Two guide rollers in a toggle clamp need something to run on, because the aluminium housing is too soft. Measure from the arm's pivot, x toward the nose and y toward the front face, and from the housing's mid-plane. The rollers are 14 mm in diameter and lie 6 to 14.6 mm either side of the mid-plane, with 0.5 mm edge chamfers. They touch the running surface at y −26, and their axis travels from x −22.6 to 16.8. At the forward end each presses with up to 2.27 kN.

The housing's wall is at y −29.8. In front of it each half has a slot 3.84 mm wide, 15.7 mm deep from the mid-plane, straight from x −36.2 to 20.7. A sensor flag 10 mm wide stands through the running surface on the mid-plane. It comes from the −x end and gets as far as x −7.2 there. Greased; 1,500 a year.

A 14 mm roller with 7.6 mm of contact at 2.27 kN presses the surface with about 1,250 MPa, so it has to be hardened steel. O1 plate is cut to outline, hardened to 59 HRC and ground on both faces to 3.8 mm. It fills the space between rollers and wall, so the load passes straight through into the housing.

Two loose rails would be two parts to keep level. I join them at the forward end, from x 1 to 20.5, which the flag never reaches: 8.2 mm stay free. Behind that, a 12 mm gap leaves the flag 1 mm each side. The rails are 9.55 mm wide and reach 15.55 mm from the mid-plane, so their outer edges stand in the housing's slots and need no screws. With 56.5 mm of length, the track goes 3.7 mm past the forward end of the rollers' travel and 13.4 mm past the other.

The model, in build123d:

```python
"""Roller track, drawn flat: x as in the clamp, from the arm's pivot toward the nose, y across the mid-plane,
and z from the running surface (the clamp's y -26) back to the housing's wall."""

from build123d import *

TRACK_X, TRACK_BRIDGE, TRACK_T, TRACK_HALF, TRACK_GAP = (-36, 20.5), 1, 3.8, 15.55, 12  # its outer edges stand in the housing's slots, which hold it upright


def outline(*corners):
    """A face through corners (x, y) or (x, y, radius)."""
    points = [c[:2] for c in corners]
    clockwise = sum(a[0] * b[1] - a[1] * b[0] for a, b in zip(points, points[1:] + points[:1])) < 0
    with BuildSketch() as sketch:
        Polygon(*(points[::-1] if clockwise else points), align=None)
        for x, y, radius in (c for c in corners if len(c) == 3):
            fillet(sketch.vertices().sort_by_distance((x, y, 0))[0], radius)
    return sketch.face()


def mirrored(corners):
    """The corners of one half and of its image in the x axis."""
    return [*corners, *[(c[0], -c[1], *c[2:]) for c in reversed(corners) if c[1]]]


def track_outline():
    """Two rails and the bridge that joins them; the flag runs between the rails."""
    x0, x1 = TRACK_X
    return outline(*mirrored([(TRACK_BRIDGE, TRACK_GAP / 2, 2), (x0, TRACK_GAP / 2, 0.5), (x0, TRACK_HALF, 0.5), (x1, TRACK_HALF, 0.5)]))


with BuildPart() as track:
    extrude(track_outline(), TRACK_T)

result = track.part
```
